- Inner flank of a small robot's wheel. It keeps the tyre in its groove and backs the drive horn.
- Datum: the wheel's axis, and the plane where this part meets the wheel's core.
- Core: 45 mm across. The tyre on it is a ring of 3 mm cord, 51 mm outside, and runs on the floor.
- Horn: two opposite arms, reaching 18 mm from the axis, lie on that plane. Its 7 mm hub reaches 2.5 mm inward from it.
- Motor: its gear housing ends 3.2 mm inward of the plane and reaches 8.7 mm from the axis. It stands still while the wheel turns.
- Two M2 clamp screws, 14.5 mm from the axis, at right angles to the long arms, with 5 mm washers on the inner side.
- Load: up to 44 N on the wheel, from a hand on the robot.
- 600 a year; dry rooms; no tooling.

The diameter lies between two limits. The cord's centre runs at 24 mm radius, and the flank must reach past it to hold the tyre; the floor is at 25.5 mm. A 49 mm disc reaches 24.5 mm, so it grips beyond the cord's middle and stays 1 mm off the floor.

The disc is 3 mm thick, so its inner face is only 0.2 mm from the still gear housing. Any wobble would rub there. A 19 mm bore clears the housing by 0.8 mm and also takes the horn's hub. Beyond the bore, 8.5 mm of each long arm still rests on wood.

Two 2.2 mm holes at 29 mm pitch take the clamp screws. Their washers sit 2.5 mm from the bore.

A flat ring with two holes suits a laser. MDF of 3 mm is cheap and needs no tooling.

CAD program (CadQuery, mm):

```python
"""Inner disc. The wheel's axis is z; z = 0 is the side toward the motor, and the core meets the disc at z = 3."""

import cadquery as cq

SHEET = 3
M2_HOLE = 2.2
DISC_D = 49
CLAMP_PITCH = 29
TOWER_ROOM_D = 19  # the inner disc passes over the motor's gear tower and idler boss


def wheel_blank(diameter):
    return (
        cq.Workplane("XY")
        .circle(diameter / 2)
        .pushPoints([(-CLAMP_PITCH / 2, 0), (CLAMP_PITCH / 2, 0)])
        .circle(M2_HOLE / 2)
        .extrude(SHEET)
    )


disc = wheel_blank(DISC_D).cut(
    cq.Workplane("XY").circle(TOWER_ROOM_D / 2).extrude(SHEET)  # the horn's long arms lie on the face round it
)

result = disc
```
